This rod links a motorcycle's gear pedal to its gearbox, and its length sets the pedal's height.

- Rear end: a bought male rod end, M6 left-hand, 22 mm of thread, 36 mm from ball centre to tip. A 3.2 mm jam nut goes behind the rod, with 3 mm of free thread beyond it.
- Front end: a bought M6 right-hand stud, 45 mm long, locked by nuts.
- Ball centre to the stud's outer tip: 204 mm at the middle setting.
- Length must adjust by 4 mm either way without undoing either joint, with at least 9 mm of thread always engaged.
- Load: up to 720 N, push or pull.
- Rain and salt; gold finish; light; ordinary spanners only.
- 600 a year.

Opposite threads at the two ends make the rod a turnbuckle: one turn changes the length by 2 mm with both joints left in place.

The rod end's ball sits 36 − 22 + 3 + 3.2 = 20.2 mm from the rod. With 17 mm of the stud screwed in, 28 mm stands out, so the rod is 156 mm long. The rod end is engaged by 15.8 mm. Lengthening by 4 mm takes 2 mm from each thread, well above the 9 mm minimum. The threads are 20 mm deep, which leaves room to shorten.

I turn it from 10 mm hexagon bar in 6061-T6 and anodise it. The hexagon stays for 19 mm at each end, round the threads and for the spanner. Between them the shaft is turned to 8 mm. Even at the full 204 mm such a shaft would buckle only at about 3.3 kN. Narrow grooves ring the hexagons, three at the rear and two at the front.

CAD program (FreeCAD, mm):

```python
"""Shift rod. A turnbuckle: left-hand M6 at z = 0, right-hand M6 at the front."""

import math

import FreeCAD as App
import Part
from FreeCAD import Vector

PITCH = {5: 0.8, 6: 1, 8: 1.25, 10: 1.5}
ROD_L, ROD_D, ROD_AF, HEX_L, ROD_TAPER, ROD_THREAD = 156, 8, 10, 19, 4, 20
ROD_CORNERS, ROD_NOSE, ROD_GROOVE_D, ROD_GROOVE_W = 12, 1.2, 9.8, 1.5
ROD_GROOVES = (5, 8.5, 12, ROD_L - 9, ROD_L - 5.5)


def core(d):
    return round(d - PITCH[d] + 0.01, 1)


def blind_thread(d, depth):
    """A tapped hole, drilled four pitches deeper than its thread."""
    down = Vector(0, 0, -1)
    thread = Part.makeCylinder(d / 2, depth, Vector(0, 0, 0), down)
    drill = Part.makeCylinder(core(d) / 2, depth + 4 * PITCH[d], Vector(0, 0, 0), down)
    return thread.fuse(drill)


big, shaft = ROD_CORNERS / 2, ROD_D / 2
half = [(0, 0), (big - ROD_NOSE, 0), (big, ROD_NOSE), (big, HEX_L), (shaft, HEX_L + ROD_TAPER)]
outline = half + [(r, ROD_L - z) for r, z in reversed(half)]
profile = Part.makePolygon([Vector(r, 0, z) for r, z in outline + outline[:1]])
rod = Part.Face(profile).revolve(Vector(0, 0, 0), Vector(0, 0, 1), 360)
for z in ROD_GROOVES:
    base = Vector(0, 0, z - ROD_GROOVE_W / 2)
    groove = Part.makeCylinder(big + 1, ROD_GROOVE_W, base).cut(
        Part.makeCylinder(ROD_GROOVE_D / 2, ROD_GROOVE_W, base)
    )
    rod = rod.cut(groove)

corner = ROD_AF / 2 / math.cos(math.pi / 6)
points = [Vector(corner * math.cos(i * math.pi / 3), corner * math.sin(i * math.pi / 3), 0) for i in range(6)]
hexagon = Part.Face(Part.makePolygon(points + points[:1])).extrude(Vector(0, 0, ROD_L))
rod = rod.common(hexagon)

hole = blind_thread(6, ROD_THREAD)
rod = rod.cut(hole.rotated(Vector(0, 0, 0), Vector(1, 0, 0), 180)).cut(hole.translated(Vector(0, 0, ROD_L)))

result = rod.removeSplitter()
Part.show(result)
```
